In a servo motor, the front bearing's outer ring, 35 mm across, has to stay on its shoulder when the shaft is pushed back with up to 68 N or knocked. The ring's rear face is the datum, and it stands 0.15 mm out of its seat. Round it are three M2.5 threads, 5.5 mm deep, on a 41 mm circle at 90°, 210° and 330°; their button heads are 4.7 mm wide and 1.4 mm high. The bearing is already on the shaft when this part goes on, so a 30 mm rotor must pass through it from behind. The housing's bore round it is 54 mm, and the coils begin 4.8 mm behind the datum. It runs hot but dry, and 50,000 are needed a year.

Passing over the 30 mm rotor and still holding a 35 mm ring leaves a narrow choice of bore. At 31 mm the rotor clears by 0.5 mm all round, and 2 mm of the bearing's face is covered, on the outer ring only.

A flat washer does the rest, so it is pierced and blanked from galvanised strip. At 1.2 mm thick it can bend over the 0.15 mm that the ring stands proud, which keeps it pressed on the ring and not on the seat's edge. With the screw heads it takes 2.6 mm of the 4.8 mm before the coils.

The outside is 47 mm, which supports the heads fully, since they reach 45.7 mm, and stays clear of the housing. Three 2.7 mm holes take the screws.

The model, in build123d:

```python
"""Bearing retainer."""

from build123d import *

M2_5_CLEAR = 2.7
RETAINER_D, RETAINER_ID, RETAINER_T = 47, 31, 1.2  # clamps the outer ring on its shoulder, and passes over the rotor
RETAINER_PCD = 41
RETAINER_SCREWS = 3
RETAINER_ANGLE = 90


def tube(d, bore, length):
    with BuildPart() as ring:
        with BuildSketch():
            Circle(d / 2)
            Circle(bore / 2, mode=Mode.SUBTRACT)
        extrude(amount=length)
    return ring.part


with BuildPart() as retainer:
    add(tube(RETAINER_D, RETAINER_ID, RETAINER_T))
    with PolarLocations(RETAINER_PCD / 2, RETAINER_SCREWS, RETAINER_ANGLE):
        Hole(M2_5_CLEAR / 2)

result = retainer.part
```
